In a robot's forearm drive, this gear takes the motion from a pinion to the input of a hollow reducer. The pinion has 40 teeth of module 1 and a 20° pressure angle; its axis lies 50 mm away, and the reducer must turn at two thirds of its speed. The reducer's input flange is the datum: Ø38, with a Ø25 spigot 8 mm long and four M3 threads on a 32 mm circle. A fixed tube of Ø17 passes through the middle, and a 17 × 25 × 4 mm shaft seal has to close the gap between it and the gear. The gear room is Ø69 and ends at a cover 18.5 mm from the flange, screw heads included. Torque peaks at 5.85 N·m, at up to 2,750 rpm, in grease, with reversals all day. Yearly need: 300.

The centre distance and ratio give 60 teeth: (40 + 60) / 2 = 50 mm. The tip diameter is 62 mm, which leaves 3.5 mm all round in the gear room.

Tooth force peaks at 5.85 N·m / 30 mm = 195 N, so bending is slight on a 12.5 mm face. Wear under constant reversal matters more, since it would open the backlash of 0.06 mm per gear. I therefore use 16MnCr5, hobbed and case-hardened, with the bore ground afterwards to run true.

One straight Ø25 bore does two jobs. The reducer's spigot fills 8 mm of it and centres the gear; the seal takes 4 mm at the other end. That is 12 of the 12.5 mm width, so no second diameter is needed. Four Ø3.4 holes take the M3 screws, whose heads end 3 mm behind the gear, at 15.5 of the 18.5 mm available.

CAD program (CadQuery, mm):

```python
"""Roll wheel."""

from math import acos, cos, degrees, pi, radians, sin, tan
import cadquery as cq

CLEAR = {3: 3.4}


def polar(r, angle):
    return r * cos(radians(angle)), r * sin(radians(angle))


ROLL_SPIGOT = 25
ROLL_INPUT_PCD = 32
GEAR_MODULE = 1
WHEEL_TEETH = 60
BACKLASH = 0.06
WHEEL_WIDTH = 12.5
WHEEL_R = GEAR_MODULE * (WHEEL_TEETH / 2 + 1)


def involute(teeth, module, backlash):
    """One flank of a 20 degree tooth, as (radius, angle from the tooth's middle), from root to tip."""
    pitch_r = module * teeth / 2
    base_r, root_r = pitch_r * cos(radians(20)), pitch_r - 1.25 * module
    unwound = lambda r: tan(a := acos(min(base_r / r, 1))) - a
    half = (pi * module / 2 - backlash) / (2 * pitch_r) + unwound(pitch_r)
    return [(r, degrees(half - unwound(r))) for r in (root_r + 2.35 * module * k / 4 for k in range(5))]


def toothed(teeth, flank):
    """The outline of a gear, with a tooth on +x."""
    root_r, root_angle = flank[0]
    outline = cq.Workplane("XY").moveTo(*polar(root_r, -root_angle))
    for k in range(teeth):
        middle = 360 * k / teeth
        up, down = ([polar(r, middle + side * a) for r, a in flank] for side in (-1, 1))
        outline = outline.spline(up[1:], includeCurrent=True).lineTo(*down[-1])
        outline = outline.spline(down[-2::-1], includeCurrent=True)
        if k < teeth - 1:
            outline = outline.lineTo(*polar(root_r, middle + 360 / teeth - root_angle))
    return outline.close()


blank = (
    cq.Workplane("XY")
    .circle(WHEEL_R)
    .circle(ROLL_SPIGOT / 2)
    .extrude(WHEEL_WIDTH)
    .faces("|Z")
    .edges(cq.selectors.RadiusNthSelector(0))
    .chamfer(0.5)
    .faces("|Z")
    .edges(cq.selectors.RadiusNthSelector(-1))
    .chamfer(0.3)
    .faces(">Z")
    .workplane(origin=(0, 0, 0))
    .polarArray(ROLL_INPUT_PCD / 2, 0, 360, 4)
    .hole(CLEAR[3])
)

gear = toothed(WHEEL_TEETH, involute(WHEEL_TEETH, GEAR_MODULE, BACKLASH)).extrude(WHEEL_WIDTH)

result = blank.intersect(gear)
```
